This is the fixed core of a drone motor: it carries stator and bearings and bolts to the arm. Heights are from the arm's top face, on the motor's axis.

- Arm: four M3 screws from below on a 16 mm circle, at 45° to the arm, reaching 3 mm above the face.
- Two bearings, 4 x 9 x 4 mm: undersides at 1.8 and 9.3 mm. Their outer rings are bare from 7.6 mm diameter outwards.
- Stator: bore 11.0 mm, from 6.3 to 13.3 mm, bonded. Its winding hangs down to 4.7 mm.
- Three leads leave inward along the arm, under the winding.
- In assembly, a 5.5 mm tube must reach the upper bearing from below, with the lower one not yet fitted.

Load: 16 N upward and 0.2 N m about the axis, at 30,000 rpm. Dry, dusty air. We need 12,000 a year.

Both bearings and the stator must share one axis, so the core is a turned piece, with four legs milled afterwards. Aluminium 7075-T6, anodised, keeps thin walls strong.

The tube is 10.96 mm outside, which leaves 0.02 mm a side for the bond. The bearing seats are 8.99 mm, a light press, with about 1 mm of wall round the upper one. Between them an 8 mm waist forms two shoulders that touch only the outer rings and let the 5.5 mm tube through. A 12.6 mm hub under the stator gives it a 0.8 mm ledge.

The legs are 4 mm high, 0.7 mm below the winding, and hold the full 3 mm of screw. At 4.8 mm wide they keep 0.9 mm beside each thread. The torque puts only 0.2 / (4 x 0.008) = 6 N on each screw. The gaps between legs let out the leads and let in cooling air.

The model, in OpenSCAD:

```openscad
// Motor base.

$fn = 96;

MOTOR_BOLT_CIRCLE = 16;  // 16 x 16 M3 motor mount
STATOR_H = 7;
Z_STATOR = 6.3;
BEARING_D = 9;
BEARING_W = 4;
BEARING_SEAT_D = BEARING_D - 0.01;  // N7
TUBE_D = 10.96;
TUBE_BORE = 8;
BASE_HUB_D = 12.6;
Z_LOWER_BEARING = 1.8;
Z_TUBE_TOP = Z_STATOR + STATOR_H;
LEG_W = 4.8;
LEG_H = 4;
LEG_FOOT_R = 10.3;
LEG_TOP_R = 11;
LEAD_IN = 0.3;
eps = 0.01;

// The outside of the turned blank, from the tube's top down.
function base_profile() =
    let (tube = TUBE_D / 2, hub = BASE_HUB_D / 2)
    [
        [tube - LEAD_IN, Z_TUBE_TOP],
        [tube, Z_TUBE_TOP - LEAD_IN],
        [tube, Z_STATOR],
        [hub, Z_STATOR],
        [hub, LEG_H],
        [LEG_TOP_R, LEG_H],
        [LEG_FOOT_R, 0]
    ];

// Both bearing seats and the shoulder between them, from the bottom up.
function base_bore() =
    let (
        seat = BEARING_SEAT_D / 2,
        waist = TUBE_BORE / 2,
        lower = Z_LOWER_BEARING + BEARING_W,
        upper = Z_TUBE_TOP - BEARING_W
    )
    [
        [seat + LEAD_IN, 0],
        [seat, LEAD_IN],
        [seat, lower],
        [waist, lower],
        [waist, upper],
        [seat, upper],
        [seat, Z_TUBE_TOP - 0.2],
        [seat + 0.2, Z_TUBE_TOP]
    ];

module rounded_rectangle(length, width, r) {
    offset(r = r)
        square([length - 2 * r, width - 2 * r], center = true);
}

// The hub and its four legs, seen from above.
module base_star() {
    offset(r = -2.5) offset(delta = 2.5) {
        circle(BASE_HUB_D / 2 + 0.3);
        for (a = [45, 135])
            rotate(a) rounded_rectangle(2 * LEG_TOP_R + 0.4, LEG_W, 1.6);
    }
}

module motor_screws() {
    for (a = [45 : 90 : 315])
        rotate(a) translate([MOTOR_BOLT_CIRCLE / 2, 0, -eps])
            cylinder(r = 1.5, h = Z_TUBE_TOP + 2 * eps);
}

difference() {
    intersection() {
        rotate_extrude() polygon(concat(base_profile(), base_bore()));
        translate([0, 0, -eps])
            linear_extrude(Z_TUBE_TOP + 2 * eps) base_star();
    }
    motor_screws();
}
```
